At the tail, a cross tube ties a drone's two landing skids together so that they cannot spread. Your part joins the tube to a skid; two per aircraft, 120 a year.

Datum: the skid's axis where the cross tube's axis meets it at right angles, x toward the other skid, y up.
- Skid: a 14 mm round tube. It ends 10 mm behind the datum, and a foam sleeve begins 10 mm ahead of it.
- Cross tube: 12 mm outside, 1 mm wall. It starts at x 10 mm and has a cross hole for an M3 bolt at x 25 mm, parallel to the skid.
- The floor is 17 mm below.

The cross tube is fitted last, from below, with both skids already in place. It pulls or pushes with up to 260 N in a hard landing on the tail. Expect mud, water and stones.

With both skids fixed, the cross tube cannot be slid in endways, so I give it a saddle open below instead of a closed socket. The tube rises into it and one M3 bolt holds it.

Sintered PA12 is strong enough. The bolt bears on two walls of 3.8 mm: 260 N / (2 x 3.8 x 3) is 11 MPa. It does not corrode in mud, and the shape needs no tool.

The sleeve on the skid is 20 mm long, which fills the space between foam and tube end. It is 21 mm across with a bore of 14.4 mm, which leaves 0.2 mm a side for glue. The saddle is 12.4 mm wide, reaches to x 34 mm and has a 2 mm roof over the tube. That leaves 9 mm from the bolt's axis to the end. Between the skid's bore and the cross tube's end stand 2.8 mm of nylon. Radii of 4.5 mm ease the corners where saddle meets sleeve.

The model, in FreeCAD:

```python
"""Skid elbow. It holds no leg."""

import FreeCAD as App
import Part
from FreeCAD import Vector

CLEAR = {2: 2.4, 2.5: 2.9, 3: 3.4, 4: 4.5}
BOND = 0.2  # glue line in a bore or pocket, a side
TUBE_D = 14
TEE_D, TEE_L = 21, 20
TEE_BORE = TUBE_D + 2 * BOND  # skid is bonded in it
TEE_CORNER = 4.5
TEE_SADDLE = (5, 8.2, 10, 34, 25)  # depth, height, floor, mouth, bolt
BRACE_D = 12

# in a fitting, x points inward, y up and z along the skid


def fitting_side():
    depth, height, _, mouth, _ = TEE_SADDLE
    barrel = Part.makeCylinder(TEE_D / 2, TEE_L, Vector(0, 0, -TEE_L / 2))
    saddle = Part.makeBox(mouth, depth + height, TEE_L, Vector(0, -depth, -TEE_L / 2))
    side = barrel.fuse(saddle).removeSplitter()
    corners = [e for e in side.Edges if abs(e.CenterOfMass.z) < 0.01 and 0 < e.CenterOfMass.x < mouth / 2]
    return side.makeFillet(TEE_CORNER, corners)


def brace_notch():
    """It is open below, so that the brace goes in last."""
    _, _, start, end, _ = TEE_SADDLE
    radius = BRACE_D / 2 + BOND
    top = Part.Arc(Vector(start, 0, radius), Vector(start, radius, 0), Vector(start, 0, -radius)).toShape()
    sides = Part.makePolygon([
        Vector(start, 0, -radius),
        Vector(start, -BRACE_D, -radius),
        Vector(start, -BRACE_D, radius),
        Vector(start, 0, radius),
    ])
    notch = Part.Face(Part.Wire([top] + sides.Edges))
    return notch.extrude(Vector(end, 0, 0))


bolt = TEE_SADDLE[4]

fitting = fitting_side()
fitting = fitting.cut(brace_notch())
fitting = fitting.cut(Part.makeCylinder(CLEAR[3] / 2, TEE_L, Vector(bolt, 0, -TEE_L / 2)))
fitting = fitting.cut(Part.makeCylinder(TEE_BORE / 2, TEE_L, Vector(0, 0, -TEE_L / 2)))

result = fitting
Part.show(result)
```
